- One of two cheeks that hold the pilot's camera in a quadcopter's nose. Datum: the camera's pivot.
- The camera is 19 mm wide and weighs 9 g. Each side has an M2 thread at the pivot and another 7 mm behind it.
- It must tilt from level to at least 25° lens-up, set by hand and then clamped, and it should stop at both ends.
- Floor and roof plates lie 15 mm below and above the pivot, each 3 mm thick, with an opening 12.2 mm long and 3.4 mm wide centred on the pivot.
- No room for screws into floor or roof.
- Outdoors, with vibration. 1,200 a year; one part for both sides.

With no screws allowed, the cheek locks in by shape. It is 30 mm high between its shoulders and has a 12 mm tab, 3 mm high, at top and bottom. When the roof goes on, the shoulders are trapped. Tabs have 0.1 mm play at each end and 0.2 mm on each face in their openings. Small round reliefs at the tab roots let the shoulders seat, since a cutter leaves a radius there.

A plain 2.2 mm hole takes the pivot screw. The rear screw runs in an arc slot of 7 mm radius that sweeps 30°, downward from level, so the lens rises as the rear drops. The slot's ends are the stops, and both screws clamp the setting.

I rout it from 3 mm 6061-T6 sheet, then tumble and anodise it. Every cut goes straight through, so one part serves left and right. The front edge is waisted at lens height.

The model, in CadQuery:

```python
"""Camera plate. Drawn flat about the camera's pivot: x toward the nose, y up."""

import math

import cadquery as cq

PLATE_T = 3
BAY_H = 30
M2_CLEAR = 2.2
CAM_TILT = 30
CAM_LOCK_R = 7
CHEEK_TAB = 12
DOGBONE_D = 2.2
CHEEK_FRONT, CHEEK_WAIST, CHEEK_BACK = 15, 8, 17


def quad(x, y):
    return [(x, y), (-x, y), (-x, -y), (x, -y)]


def polar(r, angle):
    a = math.radians(angle)
    return (r * math.cos(a), r * math.sin(a))


high, tab = BAY_H / 2, CHEEK_TAB / 2  # deck and top plate close on its shoulders
edge = [
    (CHEEK_WAIST, 4),
    (CHEEK_FRONT, 10),
    (CHEEK_FRONT, high),
    (tab, high),
    (tab, high + PLATE_T),
    (-tab, high + PLATE_T),
    (-tab, high),
    (-CHEEK_BACK, high),
]
plate = (
    cq.Workplane("XY")
    .polyline(edge + [(x, -y) for x, y in reversed(edge)])
    .close()
    .extrude(PLATE_T)
)

# round the waist, the front, the back and the tabs
waist = cq.selectors.BoxSelector((CHEEK_WAIST - 1, -5, -1), (CHEEK_WAIST + 1, 5, PLATE_T + 1))
plate = plate.edges("|Z").edges(waist).fillet(3)
plate = plate.edges("|Z and >X").fillet(1.5)
plate = plate.edges("|Z and <X").fillet(2)
plate = plate.edges("|Z and (>Y or <Y)").fillet(0.5)

# pivot hole, and reliefs at the tabs' roots
plate = (
    plate.faces(">Z")
    .workplane(origin=(0, 0, 0))
    .hole(M2_CLEAR)
    .pushPoints(quad(tab + 0.7, high + 0.7))
    .hole(DOGBONE_D)
)

# arc slot for the tilt lock screw
r = M2_CLEAR / 2
start, end = 180, 180 + CAM_TILT
middle = (start + end) / 2
(sx, sy), (ex, ey) = polar(CAM_LOCK_R, start), polar(CAM_LOCK_R, end)
dx, dy = polar(r, end + 90)
slot = (
    cq.Workplane("XY")
    .moveTo(*polar(CAM_LOCK_R + r, start))
    .threePointArc(polar(CAM_LOCK_R + r, middle), polar(CAM_LOCK_R + r, end))
    .threePointArc((ex + dx, ey + dy), polar(CAM_LOCK_R - r, end))
    .threePointArc(polar(CAM_LOCK_R - r, middle), polar(CAM_LOCK_R - r, start))
    .threePointArc((sx, sy + r), polar(CAM_LOCK_R + r, start))
    .close()
    .extrude(PLATE_T)
)

result = plate.cut(slot)
```
